- This panel closes the right end of a mains housing and anchors one upright of a glass rack.
- Datum, mm: x from the housing's middle, y from its front, z from the bench.
- The housing's 1.5 mm walls end at x 380. Inside faces: floor z 9.5, rear y 169.5. The front's outside rises at y 0 to z 32, leans back to y 26.8 at z 87, then rises upright.
- Cover underside: z 110.5. Its skirt hangs outside the walls down to z 103.
- M4 screws at x 369: from below at y 14 and 150, from above at y 38 and 157. M4 earth stud at x 369, y 95.
- M6 upright bolts from behind at x 358, z 26 and 84. The rack's 108 N acts at y 104.
- Behind the sloping front, the main switch reaches x 365.
- Spills must stay out. 300 a year.

The panel has to give every screw a nut, because nobody can reach inside once the cover is on. It is laser cut from 1.5 mm DC01 steel, with three flanges bent inward, and powder coated. Holes of 5.4 and 8.7 mm take M4 and M6 clinch nuts, set on the inner side so that the screws draw them into the sheet.

- **Bottom and top flanges**, 20 mm wide, lie on the floor and under the cover.
- **Rear flange**, 34 mm wide: at 20 mm it would end at x 360 and miss the upright's bolts at 358. The rack's forward pull is 108 × 67 = 7.2 N m, or about 7,200 / 58 = 125 N on the lower bolt.
- **Front edge**: no flange, since one of 20 mm would run into the switch. The edge follows the housing's front with 0.5 mm of play.

The flanges stop short of the corners, so no two bends meet.

Bare, the panel would let spills in: the play at the front edge is a slit of 0.5 mm, and the two lower corners have openings of about 3 mm. Once the panel is screwed to the floor, and before the switch goes in, all three are closed from inside with a 5 mm bead of polyurethane sealant. Silicone would seal as well, but its vapour can foul the switch's contacts. The upper rear corner is open by 3 mm too, but the cover's skirt hangs over it and sheds spills.

The part in build123d (millimetres):

```python
"""Right end."""

from math import acos, hypot, radians, sin, tan
from build123d import *

CASE_W, CASE_D, CASE_T, FOOT_H, KNEE_Z, BROW_Z, COVER_Z, SLOPE = 760, 171, 1.5, 8, 32, 87, 112, 26
BROW_Y = (BROW_Z - KNEE_Z) * tan(radians(SLOPE))
FLOOR_Z, CEILING_Z = FOOT_H + CASE_T, COVER_Z - CASE_T
COVER_PLAY = 0.5
FLANGE_W = 20
REAR_FLANGE_W = 34
CORNER_X, FLOOR_SCREW_Y, COVER_SCREW_Y = 369, (14, 150), (38, 157)
MAST_BOLT_X = 358
MAST_BOLT_Z = (26, 84)
END_EARTH_Y = 95


def rounded(points):
    """Turns each corner (u, v, radius) into a line and an arc (u, v, u on the way, v on the way)."""
    out = []
    for i, p in enumerate(points):
        if len(p) != 3:
            out.append(p)
            continue
        at = Vector(p[:2])
        a, b = ((Vector(points[k % len(points)][:2]) - at).normalized() for k in (i - 1, i + 1))
        half = acos(a.dot(b)) / 2
        start, end, mid = at + a * (p[2] / tan(half)), at + b * (p[2] / tan(half)), at + (a + b).normalized() * (p[2] / sin(half) - p[2])
        out += [(start.X, start.Y), (end.X, end.Y, mid.X, mid.Y)]
    return out


def outline(points, plane=Plane.XZ):
    """The face inside a closed row of points, corners and arcs."""
    points = rounded(points)
    edges = [Edge.make_three_point_arc(a[:2], b[2:], b[:2]) if len(b) == 4 else Edge.make_line(a[:2], b)
             for a, b in zip(points, points[1:] + points[:1]) if hypot(a[0] - b[0], a[1] - b[1]) > 1e-6]
    return plane * Face(Wire(edges))


def strip(points, t, plane):
    """The section of a sheet that lies left of the points, bent with an inner radius of t."""
    ways = [(Vector(b) - Vector(a)).normalized() for a, b in zip(points, points[1:])]
    near, far = [], []
    for p, a, b in zip(points, ways[:1] + ways, ways + ways[-1:]):
        q = Vector(p) + Vector(0, 0, t).cross(a + b) / (1 + a.dot(b))
        radii = ((), ()) if a == b else ((2 * t,), (t,)) if a.cross(b).Z > 0 else ((t,), (2 * t,))
        near.append((*p, *radii[0]))
        far.append((q.X, q.Y, *radii[1]))
    return outline(near + far[::-1], plane)


def cut(depth):
    """Cuts the last sketch both ways."""
    extrude(amount=depth, both=True, mode=Mode.SUBTRACT)


def holes(d, places):
    with Locations(*places):
        Circle(d / 2)


x, bend, back, play = CASE_W / 2, 2 * CASE_T, CASE_D - CASE_T, CASE_T + COVER_PLAY
low, high, drop = FLOOR_Z + bend, CEILING_Z - bend, play * tan(radians(SLOPE / 2))
# The slit along the front edge and the two lower corners are sealed from inside once the panel is screwed down
with BuildPart() as part:
    extrude(outline([(bend, low), (back - bend, low), (back - bend, high), (BROW_Y + play, high), (BROW_Y + play, BROW_Z - drop),
                     (play, KNEE_Z - drop), (play, low + bend)], Plane.YZ.offset(x)), CASE_T, dir=(-1, 0, 0))
    rear = Plane.XZ.offset(bend - back)
    extrude(strip([(x - FLANGE_W, FLOOR_Z), (x, FLOOR_Z), (x, low)], CASE_T, rear), back - 2 * bend, dir=(0, -1, 0))
    extrude(strip([(x, high), (x, CEILING_Z), (x - FLANGE_W, CEILING_Z)], CASE_T, rear), back - bend - BROW_Y - play, dir=(0, -1, 0))
    extrude(strip([(x, back - bend), (x, back), (x - REAR_FLANGE_W, back)], CASE_T, Plane.XY.offset(low)), high - low, dir=(0, 0, 1))
    for z, ys in ((FLOOR_Z, FLOOR_SCREW_Y), (CEILING_Z, COVER_SCREW_Y)):
        with BuildSketch(Plane.XY.offset(z)):
            holes(5.4, [(CORNER_X, y) for y in ys])
        cut(bend)
    with BuildSketch(Plane.XY.offset(FLOOR_Z)):
        holes(4, [(CORNER_X, END_EARTH_Y)])
    cut(bend)
    with BuildSketch(Plane.XZ.offset(-back)):
        holes(8.7, [(MAST_BOLT_X, z) for z in MAST_BOLT_Z])
    cut(bend)

result = part.part
```
